- The base under a robot's right hip-roll servo. It also holds the push rod that swings the thigh.
- Datum: the roll axis, where it meets the rear faces of the servo's mounts.
- Mounts: M3 threads 18 mm above and 46 below the axis, 6 to each side.
- On the axis: a pressed standoff for a bearing, in a 4.2 mm hole.
- A yoke's arm swings 5 mm behind the mounts, over the upper two screws.
- Rod: its ball stands on an outward face 36.5 mm outboard, 18.5 below the axis and 8 behind the mounts, on an M3 screw.
- The thigh's outer plate swings through the band 23.5 to 25 mm outboard. There, stay less than 19 mm below the axis.
- Load: 173 N along the rod, square to the mounts' faces when the thigh is level; the ball's centre is 40.5 mm outboard.
- Ten a year.

With the thigh level the rod bends the arm most just inboard of the thigh plate, 21 mm out. There it is 27 mm wide, and the ball is 19.5 mm further out: 173 × 19.5 / (27 × 3² / 6) = 83 MPa, with twist on top. At 2 mm thickness the bending alone would reach 187, next to the 193 at which 5052-H32 yields. So it is 3 mm sheet, cut and bent once.

The base lies flat under both mounts. An arm runs outboard from it and turns back into a short tab for the ball. The arm's lower edge stops 17 mm below the axis, clear of the thigh plate, and joins the base in radii of 8 mm. The ball's screw goes into a thread in the tab, because a nut would foul the bend's inside radius. The upper two screws are countersunk, so the yoke's arm passes 2 mm clear. A window of 28 × 8 mm lightens the inboard side, away from the rod's load.

The part in build123d (millimetres):

```python
"""Right hip lever. The origin is the brief's datum; x points down, y inboard and z forward, toward the mounts."""

from math import cos, radians, sin
from build123d import *

SHEET, HEAVY = 1.5, 2  # frames; yokes and soles. Bends have one thickness as inside radius
PLATE = 3  # levers, cheeks and cranks
M2, M25, M3 = 2, 2.5, 3
FREE = {M2: 2.4, M25: 2.9, M3: 3.4}  # clearance holes
CORNER = 2
CLINCH_D, IDLER_STANDOFF = 4.2, 4  # hole of a self-clinching standoff M3 or nut M2.5; the standoff's length
BEARING_W = 4
FLANGE_W = 1
SUNK_D = {M2: 4.5, M3: 6.7}
CASE_L = 56
CASE_NEAR = -14
CASE_FAR = CASE_NEAR + CASE_L
LUG_Y = 6
SPLINE_FOOT = 47.5
BLOCK_W = 28
BLOCK_T = 6
BLOCK_X = (CASE_NEAR - 4, CASE_FAR + 4)
NEAR, FAR = BLOCK_X[0] - BLOCK_T / 2, BLOCK_X[1] + BLOCK_T / 2  # the blocks' outer faces
REAR, FRONT = NEAR - SHEET, FAR + SHEET  # the same, over a cover
HALF = BLOCK_W / 2
LUG_HOLES = [(x, y) for x in BLOCK_X for y in (-LUG_Y, LUG_Y)]  # x, y: in the blocks' tops and feet
RAISE = {"hip": 8, "ankle": 14}  # the push rods' servos stand on taller blocks, so much clear of the inner side plate
YOKE_INSIDE = 58
IDLER_OUT = -IDLER_STANDOFF - BEARING_W + FLANGE_W  # the outer faces of a yoke's arms
HORN_OUT = IDLER_OUT + YOKE_INSIDE + 2 * HEAVY
YOKE_MID = (IDLER_OUT + HORN_OUT) / 2
CRANK_HUB = {"hip": 4.5, "ankle": 11.5}  # a crank lies under its horn's disc; the ankle's stands further out, and passes the hip's and its ball link at any bend of the knee
CRANK_FACE = {name: SPLINE_FOOT + hub for name, hub in CRANK_HUB.items()}
PIVOT_L = 5.5
PIVOT_FACE = HALF + PLATE + PIVOT_L
LEG_HALF = PIVOT_FACE + FLANGE_W  # to the inside of a side plate, which its bearing's flange backs
CRANK_R = {"hip": 37, "ankle": 34}
LEVER_SKEW = {"hip": 30, "ankle": 0}  # crank and lever point back, and so many degrees down; a rod stays 30 degrees or more from dead centre
BALLS = {name: (CRANK_R[name] * cos(radians(a)), CRANK_R[name] * sin(radians(a))) for name, a in LEVER_SKEW.items()}  # back, down
CRANK_OUT = {name: RAISE[name] + face - LEG_HALF for name, face in CRANK_FACE.items()}  # from the leg's middle to the face of crank and lever
LEVER_ROOT, LEVER_TAB = {"hip": (-18, 23), "ankle": (REAR, 24)}, {"hip": (0, 24), "ankle": (-9, 6)}  # from, to, along the roll servo
LEVER_WAIST, LEVER_TIP = {"hip": 17, "ankle": 6}, 5.5  # the lever's edge where the side plate swings past it; its end beyond the ball
LEVER_THROAT, LEVER_BLEND = 21, 8  # from the leg's middle, where that edge turns into the root; the radius there and at the root
LEVER_HOLE = {"hip": M3, "ankle": FREE[M3]}  # for the ball's screw; tapped where the bend leaves no seat for a nut
LEVER_WINDOW = (10, 38, -9, -1, 3)  # lightens the base on the side away from the lever


def bore(plane, points, d, depth, both=False):
    """Holes at points of a plane, cut against its normal."""
    with BuildSketch(plane) as holes:
        with Locations(*points):
            Circle(d / 2)
    extrude(holes.sketch, amount=-depth, both=both, mode=Mode.SUBTRACT)


def pierce(points, d):
    """Holes in the sketch of a plate."""
    with Locations(*points):
        Circle(d / 2, mode=Mode.SUBTRACT)


def panel(u0, u1, v0, v1, r=0, mode=Mode.ADD):
    """A rectangle between four lines of a sketch, with corners of radius r."""
    with Locations(((u0 + u1) / 2, (v0 + v1) / 2)):
        if r:
            RectangleRounded(abs(u1 - u0), abs(v1 - v0), r, mode=mode)
        else:
            Rectangle(abs(u1 - u0), abs(v1 - v0), mode=mode)


def outline(*corners):
    """A polygon in a sketch; a corner (u, v, r) is rounded."""
    area = sum(a[0] * b[1] - a[1] * b[0] for a, b in zip(corners, corners[1:] + corners[:1]))
    with BuildSketch() as shape:
        Polygon(*[c[:2] for c in (corners if area > 0 else corners[::-1])], align=None)
        for u, v, r in (c for c in corners if len(c) > 2):
            fillet(shape.vertices().sort_by_distance((u, v, 0))[0], r)
    add(shape.sketch)


def bent(plane, middle, t):
    """The section of a sheet that is bent square along the middle line given."""
    with BuildSketch(plane) as section:
        for a, b in zip(middle, middle[1:]):
            du, dv = (t / 2 * (a[0] == b[0]), t / 2 * (a[1] == b[1]))
            panel(a[0] - du, b[0] + du, a[1] - dv, b[1] + dv)
        for a, b, c in zip(middle, middle[1:], middle[2:]):
            inward = (Vector(a) - Vector(b)).normalized() + (Vector(c) - Vector(b)).normalized()
            with Locations(b):
                Rectangle(t, t)
            fillet(section.vertices().sort_by_distance(Vector(b) + inward * t / 2)[0], t)
            fillet(section.vertices().sort_by_distance(Vector(b) - inward * t / 2)[0], 2 * t)
    return section.sketch


def lever_plate(joint):
    """The roll servo's base, with the lever that the push rod works on; the side plate swings past the lever's straight edge."""
    (back, down), out, root, tab, waist = BALLS[joint], CRANK_OUT[joint], LEVER_ROOT[joint], LEVER_TAB[joint], LEVER_WAIST[joint]
    ball = (down if joint == "hip" else -down, YOKE_MID - back)
    tip, wall, fold = ball[1] - LEVER_TIP, out - PLATE / 2, out - 2 * PLATE - 1
    flare = [(waist, LEG_HALF + SHEET + 2, CORNER), (tab[1], fold - 1, 1)] if tab[1] > waist else []
    heel = [(root[0], HALF, CORNER), (REAR, HALF, CORNER)] if root[0] > REAR else [(REAR, LEG_HALF, CORNER)]
    with BuildPart() as plate:
        extrude(bent(Plane.YZ.offset(REAR), [(-HALF, -PLATE / 2), (wall, -PLATE / 2), (wall, tip)], PLATE), amount=FRONT - REAR)
        with BuildSketch():
            outline((REAR, -HALF, CORNER), (FRONT, -HALF, CORNER), (FRONT, HALF, CORNER), (root[1], HALF, LEVER_BLEND), (waist, LEVER_THROAT, LEVER_BLEND), *flare,
                    (tab[1], out), (tab[0], out), (tab[0], fold), *heel)
            panel(*LEVER_WINDOW, mode=Mode.SUBTRACT)
            pierce(LUG_HOLES, FREE[M3])
            pierce([(0, 0)], CLINCH_D)
        extrude(amount=tip, mode=Mode.INTERSECT)
        fillet(plate.edges().filter_by(Axis.Y).group_by(Axis.Z)[0], CORNER)
        bore(Plane.XZ.offset(PLATE - out), [ball], LEVER_HOLE[joint], PLATE)
        with Locations(Plane.XY.offset(-PLATE).reverse()):  # the yoke's arm swings over these two screws
            with Locations(*LUG_HOLES[:2]):
                CounterSinkHole(FREE[M3] / 2, SUNK_D[M3] / 2, PLATE, counter_sink_angle=90)
    return plate.part


part = lever_plate("hip")
about = Plane.XZ

with BuildPart() as other:
    add(part)
    mirror(about=about, mode=Mode.REPLACE)

result = other.part
```
